A shelf with a valve box has to stand 50 mm above the top of a robot's elbow. What goes between them is yours.

With x forward from the elbow axis and y sideways from the middle plane, the elbow's flat top covers x = 155 to 280 and y = −136 to 140. The shelf above covers x = 64 to 290 and y = −178 to 18, and ahead of x = 226 it goes on to y = 124. Four M8 x 70 screws run from the box through everything into the elbow, at x = 172 and 196, y = −112 and −8. Motors beside the face stay 3 mm below its level.

Shelf and box weigh about 6 kg, and the arm swings them into any attitude. Expect 1,500 pieces a year.

The screws are only 24 mm apart in x, so four loose spacers would give the shelf a narrow footing. A solid block spreads it: 90 mm along x and 210 mm along y, reaching past the elbow's face to the rear and the side, where it stands out 22 mm from under the shelf. Its flat underside passes over the motors with 3 mm to spare.

It is cut from 90 x 50 flat bar, whose thickness gives the 50 mm height directly. Sawing to length and drilling four 9 mm holes is all the work, and no casting or weldment would be simpler.

In steel the block would weigh over 7 kg, more than what it carries. In aluminium 6061-T6 it weighs 9.0 × 21 × 5.0 cm × 2.7 = 2.6 kg, which matters on a part of the arm that swings.

CAD program (build123d, mm):

```python
"""Riser."""

from math import acos, atan2, cos, hypot, pi, sin, tan
from typing import NamedTuple
from build123d import *

PALLET_HIGH = 141
J2_FORWARD, J2_HIGH = 312, 670
UPPER_ARM = 1075
J2_POSE = -39
J3_POSE = 60
TURRET = Pos(0, 0, PALLET_HIGH)
ARM = TURRET * Pos(J2_FORWARD, 0, J2_HIGH) * Rot(0, J2_POSE, 0)
ELBOW = ARM * Pos(0, 0, UPPER_ARM) * Rot(0, J3_POSE, 0)
STOCK = 3
LEAD_IN = 0.6
GROOVE_WIDE = 4
GROOVE_DEEP = 2.4
PITCH = {3: 0.5, 4: 0.7, 5: 0.8, 6: 1, 8: 1.25, 10: 1.5, 12: 1.75, 16: 2, 23: 1, 24: 2, 40: 1.5}
CLEARANCE = {3: 3.4, 4: 4.5, 5: 5.5, 6: 6.6, 8: 9, 10: 11, 12: 13.5, 16: 17.5}
CAP_HEAD = {3: (5.5, 2.5), 4: (7, 3), 5: (8.5, 4), 6: (10, 5), 8: (13, 6), 10: (16, 8), 12: (18, 10), 16: (24, 14)}
X, Y, Z = Vector(1, 0, 0), Vector(0, 1, 0), Vector(0, 0, 1)
CUT = Mode.SUBTRACT


def facing(way, at=(0, 0, 0), turn=0):
    """A work plane at a point, looking along way."""
    across = Y if abs(way.X) > 0.99 else (X - way * way.X).normalized()
    return Plane(at, across.rotate(Axis((0, 0, 0), way), turn), way)


class Seat(NamedTuple):
    """Round cuts whose floors look along way. keep: a spigot that is left standing; lead: the chamfer of a fit."""

    way: Vector
    floors: list
    d: float
    deep: float
    keep: float = 0
    fit: bool = False
    lead: tuple = (LEAD_IN, LEAD_IN)


class Pad(NamedTuple):
    """A milled face that looks along way."""

    way: Vector
    middle: tuple
    long: float
    wide: float
    deep: float = STOCK + 1


class BackFace(NamedTuple):
    """A cut from the side with a grooving tool: the far side of a flange, or a groove round a spigot."""

    way: Vector
    middle: tuple
    d: float
    keep: float
    deep: float = 10


class RingGroove(NamedTuple):
    """A groove in a bore, for a retaining ring or a keyway's run-out, from its deeper flank along way."""

    way: Vector
    middle: tuple
    bore: float
    d: float
    deep: float


class CordGroove(NamedTuple):
    """An O-ring's groove in a face: two half circles of mean diameter d, long apart."""

    way: Vector
    middle: tuple
    long: float
    d: float

    def track(self, more=0):
        return belt([(side * self.long / 2, 0, (self.d + more) / 2) for side in (-1, 1)])


class Holes(NamedTuple):
    """Holes whose mouths look along way. With a thread depth, d is the thread's size."""

    way: Vector
    mouths: list
    d: float
    deep: float
    thread: float = 0
    reamed: bool = False

    def within(self, plane):
        """The same holes for a piece that is built on that plane."""
        way = plane.to_local_coords(plane.origin + self.way)
        return self._replace(way=way, mouths=[plane.to_local_coords(Vector(p)) for p in self.mouths])


def tapped(way, mouths, size, thread):
    return Holes(way, mouths, size, thread + 3 * PITCH[size], thread)


class Bolts(NamedTuple):
    """ISO 4762 screws of class 12.9, fitted with thread locker, at points of a joint face; their heads lie grip further along way."""

    link: Location
    way: Vector
    points: list
    size: int
    length: int
    grip: float

    def heads(self):
        return [Vector(p) + self.way * self.grip for p in self.points]

    def tapped(self, through=0):
        if through:
            return Holes(self.way, self.points, self.size, through, through)
        return tapped(self.way, self.points, self.size, self.length - self.grip + 2 * PITCH[self.size])

    def clear(self):
        return Holes(-self.way, self.points, CLEARANCE[self.size], self.grip)

    def from_heads(self):
        return Holes(self.way, self.heads(), CLEARANCE[self.size], self.grip)

    def sunk(self, deep):
        return Seat(self.way, self.heads(), CAP_HEAD[self.size][0] + 2, deep)

    def places(self):
        return [self.link * facing(self.way, p).location for p in self.heads()]


def oblong(x0, x1, y0, y1, r=0):
    return [(x0, y0, r), (x1, y0, r), (x1, y1, r), (x0, y1, r)]


def outline(corners):
    """A sketch through corners (x, y), or (x, y, radius) where they are rounded; a negative radius bevels."""
    points, turns = [Vector(c[:2]) for c in corners], []
    for k, (corner, p) in enumerate(zip(corners, points)):
        if len(corner) < 3 or not corner[2]:
            turns.append([p])
            continue
        back, on = (points[k - 1] - p).normalized(), (points[(k + 1) % len(points)] - p).normalized()
        half, r = acos(back.dot(on)) / 2, abs(corner[2])
        arc = [p + back * r / tan(half), p + (back + on).normalized() * (r / sin(half) - r), p + on * r / tan(half)]
        turns += [arc] if corner[2] > 0 else [arc[:1], arc[2:]]
    return joined_up(turns)


def belt(circles):
    """A sketch drawn tight round circles (x, y, r), anticlockwise; it passes inside those of negative r."""
    normals, turns = [], []
    for (x0, y0, r0), (x1, y1, r1) in zip(circles, circles[1:] + circles[:1]):
        normals.append(atan2(y1 - y0, x1 - x0) - acos((r0 - r1) / hypot(x1 - x0, y1 - y0)))
    for k, (x, y, r) in enumerate(circles):
        wrap = (normals[k] - normals[k - 1]) % (2 * pi if r >= 0 else -2 * pi)
        angles = [normals[k - 1] + wrap * part for part in ((0, 0.5, 1) if r else (0,))]
        turns.append([Vector(x + r * cos(a), y + r * sin(a)) for a in angles])
    return joined_up(turns)


def joined_up(turns):
    """Sharp corners and three-point arcs, joined by straight lines."""
    edges = []
    for turn, following in zip(turns, turns[1:] + turns[:1]):
        if len(turn) == 3:
            edges.append(Edge.make_three_point_arc(*turn))
        if (following[0] - turn[-1]).length > 1e-6:
            edges.append(Edge.make_line(turn[-1], following[0]))
    face = Face(Wire(edges))
    return face if face.normal_at().Z > 0 else -face


def spun(profile, plane=Plane.XY, mode=Mode.ADD):
    """Revolves a profile of (r, z) about a plane's normal."""
    revolve(plane.location * Plane.XZ.location * outline(profile), Axis(plane.origin, plane.z_dir), mode=mode)


def block(x0, x1, y0, y1, z0, z1, mode=Mode.ADD):
    with Locations((x0, y0, z0)):
        Box(x1 - x0, y1 - y0, z1 - z0, align=Align.MIN, mode=mode)


def prism(sketch, z0, z1, plane=Plane.XY, mode=Mode.ADD):
    extrude(plane.offset(z0).location * sketch, z1 - z0, dir=plane.z_dir, mode=mode)


def cut_profile(cut):
    """The section (r, z) that a round cut takes away."""
    r = cut.d / 2
    if isinstance(cut, BackFace):
        return oblong(cut.keep / 2, r, -cut.deep, 0)
    if isinstance(cut, RingGroove):
        return oblong(0, r, 0, cut.deep)
    if isinstance(cut, Holes):
        if 0 < cut.thread < cut.deep:
            core = r - PITCH[cut.d] / 2
            return [(0, 0), (r, 0), (r, -cut.thread), (core, -cut.thread), (core, -cut.deep), (0, -cut.deep)]
        return oblong(0, r, -cut.deep, 0)
    if cut.fit and cut.keep:
        inner = cut.keep / 2
        return [(inner, 0), (r, 0), (r, cut.deep), (inner - LEAD_IN, cut.deep), (inner, cut.deep - LEAD_IN)]
    if cut.fit:
        across, long = cut.lead
        return [(0, 0), (r, 0), (r, cut.deep - long), (r + across, cut.deep), (0, cut.deep)]
    return oblong(cut.keep / 2, r, 0, cut.deep)


def cutters(cut):
    with BuildPart() as tool:
        if isinstance(cut, Pad):
            prism(outline(oblong(-cut.long / 2, cut.long / 2, -cut.wide / 2, cut.wide / 2, 10)), 0, cut.deep)
        elif isinstance(cut, CordGroove):
            prism(cut.track(GROOVE_WIDE) - cut.track(-GROOVE_WIDE), -GROOVE_DEEP, 0)
        else:
            spun(cut_profile(cut))
    points = cut[1] if isinstance(cut, (Seat, Holes)) else [cut.middle]
    return [facing(cut.way, p).location * tool.part for p in points]


def machine(cuts):
    """Takes seats, pads and holes out of the part that is being built."""
    for drilled in (False, True):
        tools = [tool for cut in cuts if isinstance(cut, Holes) == drilled for tool in cutters(cut)]
        if tools:
            add(tools, mode=CUT)


ELBOW_TOP = 360
RISER_HIGH, SHELF_THICK = 50, 6
RISER_BOLTS = Bolts(ELBOW, Z, [(x, y, ELBOW_TOP) for x in (172, 196) for y in (-112, -8)], 8, 70, RISER_HIGH + SHELF_THICK + 2)
RISER = (120, 210, -200, 10)

with BuildPart() as riser:
    block(*RISER, ELBOW_TOP, ELBOW_TOP + RISER_HIGH)
    machine([RISER_BOLTS.clear()])

result = riser.part
```
